A guided air cylinder pushes a sheet thickness gauge in and out, and has to be mounted on top of a post. The post is a 75 mm square tube with an open upper end at 1255 mm. Datum is its axis; x points away from the sheet.

The cylinder's flat underside is 160 mm long, from x -62 to +98, and 48 mm wide, centred on the post. It has two M8 threads, 14 mm deep, at x -52, y +16 and x +80, y -16, and can only be screwed on from below. It pushes with 480 N, about 60 mm above its underside. The underside must lie 1265 mm above the floor. 40 a year.

The height is given, 10 mm between the post's end and the cylinder, so a 10 mm plate fills it and closes the tube as well.

It is 160 mm long to support the cylinder over its full length. To do so it sits 18 mm off the post's axis. The width is 84 mm: the cylinder needs only 48, but the post is 75 mm wide, and the extra 4.5 mm on either side gives a ledge for the weld.

Both screws must pass outside the post. The nearer one is 14.5 mm from its face, which leaves 8 mm beside an M8 cap head. The holes are 9 mm, to let the cylinder be squared to the sheet. The thrust makes only 29 N m, which is little for this plate. It is laser-cut S235, drilled, welded on and painted.

The part in OpenSCAD (millimetres):

```openscad
// Gauge table. Its origin is the middle of its underside, 18 mm from the post's axis toward +x.

$fn = 96;

eps = 0.01;
clear_8 = 9;  // clearance hole
gauge_table = [160, 84, 10];
gauge_table_corner = 5;
gauge_table_screws = [[-70, 16], [62, -16]];


// A rectangle with rounded corners, extruded by its thickness.
module plate(size, corner) {
    linear_extrude(size[2])
        offset(r = corner)
            square([size[0] - 2 * corner, size[1] - 2 * corner], center = true);
}


// A pattern of cylinders along Z.
module rounds(spots, d, start, end) {
    for (spot = spots)
        translate([spot[0], spot[1], start])
            cylinder(d = d, h = end - start);
}


difference() {
    plate(gauge_table, gauge_table_corner);
    rounds(gauge_table_screws, clear_8, -eps, gauge_table[2] + eps);
}
```
